The front edge of an incubator chamber's thin roof must hang from the cabinet's top, just behind the brow over the lid opening. Positions in mm: x from the cabinet's middle, y back from its front, z up from the bench.

- Brow: rear face y 263.2, lower edge z 674.5. The top sheet's underside is z 693.8.
- Upright strips close both ends at x ±250.5.
- Chamber roof: top face z 672. It slides in from the front. Three 3.5 mm tapping screws come up through it at y 295, x 0 and ±218, with 3 mm sponge washers above the roof.
- Hinge plates begin at y 266, with their undersides at z 690.8. Hinge screws reach down to z 687.
- Felt fills the space over the roof from y 304.
- Load: the roof's weight, 473 × 251 × 1 mm of stainless, about 9 N.
- Up to 60 °C below it.
- 400 a year.

With only 9 N to hold, reach and clearance decide the shape. It is a 1.2 mm steel angle, laser-cut, bent once and powder-coated with the shell.

**Upright leg.** It lies flat on the back of the brow, where it is spot-welded, and stiffens the brow's free edge. At 16 mm high it ends 3.3 mm under the top sheet, clear of that sheet's bend, and it stands 1.6 mm in front of the hinge plates.

**Level leg.** Its underside is flush with the brow's edge at z 674.5. The roof can therefore slide in with 2.5 mm to spare, and the 3 mm sponge washers then fill the gap. The leg runs back to y 303: 8 mm of metal behind the screws' centres, and 1 mm short of the felt.

The angle is 499 mm long and drops between the end strips with 1 mm at each side. Three 2.7 mm pilots take the tapping screws.

The part in build123d (millimetres):

```python
"""Roof angle. Spot-welded behind the brow; the chamber's roof is screwed up to it"""

from build123d import *

Z = Vector(0, 0, 1)
PILOT = {3.5: 2.7, 4.2: 3.3}


def on(point, normal=Z):
    """The place of a screw whose head bears at point and looks along normal."""
    return Plane(origin=point, z_dir=normal).location


HALF_W = 266.5
TOP_Z = 695
KNEE_Z = 435
TOP_Y = TOP_Z - KNEE_Z  # the upper front slopes at 45 degrees
SKIN = 1.2
FLANGE = 16
OPEN_X = HALF_W - FLANGE
BROW_Y = TOP_Y + 2
BROW_Z = 674.5
BROW_RETURN = 41
LINER_T = 1
ROOF_Z = 672
ROOF_SCREWS = [on((x, 295, ROOF_Z - LINER_T), -Z) for x in (-218, 0, 218)]


def holes(places, d, depth=5):
    with Locations(*places):
        Hole(d / 2, depth)


def beside(points, d):
    """The corners of a run of lines, moved d to its left."""
    points = [Vector(*p) for p in points]
    ways = [(b - a).normalized() for a, b in zip(points, points[1:])]
    return [p + Z.cross(u + v) * d / (1 + u.dot(v)) for p, u, v in zip(points, ways[:1] + ways, ways + ways[-1:])]


def bent(points, t, r=None):
    """The section of a bent sheet that follows points, with its thickness to their left."""
    near, far, r = beside(points, 0), beside(points, t), r or t
    with BuildSketch() as section:
        Polygon(*near, *far[::-1], align=None)
        for a, b, c, twin in zip(near, near[1:], near[2:], far[1:]):
            outer, inner = (b, twin) if (b - a).cross(c - b).Z > 0 else (twin, b)
            fillet(section.vertices().sort_by_distance(inner)[0], r)
            fillet(section.vertices().sort_by_distance(outer)[0], r + t)
    return section.sketch


with BuildPart() as angle:
    with BuildSketch(Plane.YZ):
        add(bent([(BROW_Y + SKIN, BROW_Z + FLANGE), (BROW_Y + SKIN, BROW_Z), (BROW_Y + BROW_RETURN, BROW_Z)], SKIN))
    extrude(amount=OPEN_X - 1, both=True)
    holes(ROOF_SCREWS, PILOT[3.5], 8)

result = angle.part
```
